- Seat between a moulded pedal and the steel arm that carries it, on an exercise machine.
- Datum: the pedal's middle, on the seat's upper face.
- Arm: box tube, 50 mm wide, flat on top, running lengthwise under the seat. It ends 132 mm behind the datum and is straight to 127 mm ahead of it.
- Pedal: its ribs rest on the seat. It has four screw posts, 80 mm ahead and behind and 42 mm to each side, for 4.2 mm screws driven from below.
- Load: a 100 kg user, 1000 N, who may stand right over one long edge; factor 1.5 against yield.
- The pedal is replaceable, the seat is not.
- Sweat and wet shoes. 4,000 a year.

The arm is only 50 mm wide, but the screws stand 84 mm apart across it, so the seat has to reach out on both sides. A flat plate, 210 x 110 x 3 mm in mild steel, does that. It is welded to the arm along the tube's edges, where the 30 mm overhang gives the torch a clean corner.

With 1000 N on a long edge, 30 mm outside the tube, the bending is 30 Nm. Over 210 mm of 3 mm plate (315 mm³) that is 95 MPa, a factor of 2.5.

The length leaves 25 mm beyond the screws and stays on the arm's straight part. Four 4.5 mm holes clear the screws. They lie 17 mm outside the tube's sides, so a driver reaches them from below. The corners are rounded to 12 mm.

It is laser cut with its holes in one pass, needs no bending, and is powder coated with the arm.

CAD program (OpenSCAD, mm):

```openscad
// Pedal plate. The origin is on its lower face, 3 mm below the datum; z points up.

$fn = 96;

SHEET = 3;
PEDAL_SCREWS = [for (x = [-80, 80], y = [-42, 42]) [x, y]];

PLATE = [210, 110];
CORNER_R = 12;
SCREW_D = 4.5;
EPS = 0.01;

difference() {
    linear_extrude(height = SHEET)
        offset(r = CORNER_R)
            square([PLATE[0] - 2 * CORNER_R, PLATE[1] - 2 * CORNER_R], center = true);

    for (p = PEDAL_SCREWS)
        translate([p[0], p[1], -EPS])
            cylinder(d = SCREW_D, h = SHEET + 2 * EPS);
}
```
